Strip sometimes leaves our feeder with its end curling upward. Please design an idle roll that turns such an end down again, toward the exit table.

Datum is the pass line at the last pair of feed rolls. The curl roll's axis lies 111 mm downstream and 50 mm up. Strip that runs flat must pass well beneath it. The upper feed roll's surface comes within 63 mm of this axis.

The roll turns in two 6205 bearings (25 x 52 x 15 mm). They sit in pockets of two side plates, flush with the inner faces, which are 650 mm apart. The plates are closed over the roll at assembly and keep it in place endways. Only the inner rings, 33.6 mm over their outside, may touch the roll.

Strip is mild steel of 250 MPa yield, up to 600 mm wide. The stiffest, 3.2 x 180 mm, yields fully at 115 N m, so it can push up with at most 115 / 0.111 = 1.04 kN. It runs at up to 103 m/min, with sharp cut ends. Sixty rolls a year.

The roll is idle and only touches strip that rises. With a barrel of 38 mm its underside stays 31 mm above the pass line, so flat strip never reaches it.

The barrel is 644 mm long, more than the widest strip, and ends 3 mm short of each side plate. There a collar of 31 mm bears on the bearing's inner ring and stays clear of the outer one. The journals are 25.01 mm in diameter for a light press fit, and 15 mm long like the bearings.

With 1.04 kN at mid-span, between bearings 665 mm apart, the moment is 1.04 x 665 / 4 = 173 N m. A 38 mm section has a modulus of 5,390 mm³, which gives 32 MPa. The roll bows by about 0.3 mm, which doesn't matter for guiding a strip end.

Wear decides the material: sharp ends strike the barrel at speed. So it is turned from 100Cr6, hardened, ground and chromed.

CAD program (FreeCAD, mm):

```python
"""Curl roll, along z, with its middle at the origin. The brief's datum lies 111 upstream of this axis and 50 below it."""

from math import sin, tan
import FreeCAD as App
import Part
from FreeCAD import Vector

PRESS = 0.02
BEARINGS = {"6003": (17, 35, 10), "6205": (25, 52, 15), "6207": (35, 72, 17),
            "32218": (90, 160, 42.5), "32220": (100, 180, 49)}
FRAME_Y = 325


def outline(points):
    """A closed face on the XZ plane through (u, v) or (u, v, corner radius)."""
    turns = []
    for before, at, after in zip(points[-1:] + points[:-1], points, points[1:] + points[:1]):
        p, r = Vector(at[0], 0, at[1]), at[2] if len(at) > 2 else 0
        if r:
            a = (Vector(before[0], 0, before[1]) - p).normalize()
            b = (Vector(after[0], 0, after[1]) - p).normalize()
            half = a.getAngle(b) / 2
            turns.append([p + a * (r / tan(half)), p + (a + b).normalize() * (r / sin(half) - r), p + b * (r / tan(half))])
        else:
            turns.append([p])
    edges = []
    for turn, following in zip(turns, turns[1:] + turns[:1]):
        if len(turn) == 3:
            edges.append(Part.Arc(*turn).toShape())
        edges.append(Part.LineSegment(turn[-1], following[0]).toShape())
    return Part.Face(Part.Wire(edges))


def lathe(points):
    return outline(points).revolve(Vector(0, 0, 0), Vector(0, 0, 1), 360)


def turned(start, *steps, edge=0.5, shoulder=0):
    """A stepped round along z: each step is (diameter, the z at which it ends), and may add the radius in the corner there.
    Both ends are chamfered by edge, the shoulders that are high enough by shoulder."""
    profile = [(steps[0][0] / 2 - edge, start), (steps[0][0] / 2, start + edge)]
    for (d, z, *radius), (following, *_) in zip(steps, steps[1:]):
        small, large = sorted((d / 2, following / 2))
        s = 1 if following > d else -1
        corner = [(small, z, *radius)]
        if 0 < 2 * shoulder <= large - small:
            corner += [(large - shoulder, z), (large, z + s * shoulder)]
        else:
            corner += [(large, z)]
        profile += corner[::s]
    d, z = steps[-1]
    return lathe([(0, start), *profile, (d / 2, z - edge), (d / 2 - edge, z), (0, z)])


CURL_D = 38
CURL_SEAT = BEARINGS["6205"][0] + PRESS / 2

end = FRAME_Y + BEARINGS["6205"][2]
result = turned(-end, (CURL_SEAT, -FRAME_Y, 1), (31, 3 - FRAME_Y, 1), (CURL_D, FRAME_Y - 3, 1), (31, FRAME_Y, 1), (CURL_SEAT, end), shoulder=0.5)
Part.show(result)
```
